- Stops an adjusting needle from being unscrewed out of a cylinder's end cap under pressure.
- Depths are from the cap's outer face. The cap has an M5 x 0.5 thread 3.25 deep, on the needle's axis.
- The needle's head, 3.0 in diameter, passes through and must stay within reach of a screwdriver.
- Its shoulder, 3.9 in diameter, must be stopped at a depth of 2.5.
- The needle can be run 1.3 below the face during fitting.
- Air pushes the needle outward with about 10 N at 8 bar. A careless fitter adds the pull of its thread.
- Once fitted, it must not turn with the needle or stand out of the face.
- 16,000 a year, at -10 to +80 °C.

A threaded ring fits the given hole and needs no extra groove in the cap. It is turned from brass bar, threaded M5 x 0.5, drilled and parted off.

Its length of 2.5 mm sets the stop: screwed in flush with the face, its inner end lies just where the shoulder must be caught. The bore is 3.1 mm, 0.05 mm clear of the head all round, so the 3.9 mm shoulder overlaps it by 0.4 mm. About 0.6 mm of wall remains under the fine thread.

A slot 1 mm wide and 0.5 deep is milled across the outer face. The needle is run in first, so its head is out of the blade's way. Permanent threadlocker then keeps the collar from following the needle when the fitter opens it. A 0.35 mm chamfer at the inner end starts the thread.

The model, in CadQuery:

```python
"""Needle collar. Screwed in flush with permanent threadlocker while the needle is shut. The needle's shoulder meets it before the thread or the O-ring lets go."""

import cadquery as cq

M5 = 5
NEEDLE_SLOT = 1
COLLAR_BORE = 3.1
COLLAR_LENGTH, COLLAR_SLOT_DEPTH, COLLAR_CHAMFER = 2.5, 0.5, 0.35  # M5 x 0.5

collar = (
    cq.Workplane("XY")
    .circle(M5 / 2)
    .circle(COLLAR_BORE / 2)
    .extrude(-COLLAR_LENGTH)
    .faces("<Z")
    .edges(cq.selectors.RadiusNthSelector(-1))
    .chamfer(COLLAR_CHAMFER)
)
slot = cq.Workplane("XY").rect(2 * M5, NEEDLE_SLOT).extrude(-COLLAR_SLOT_DEPTH)

result = collar.cut(slot)
```
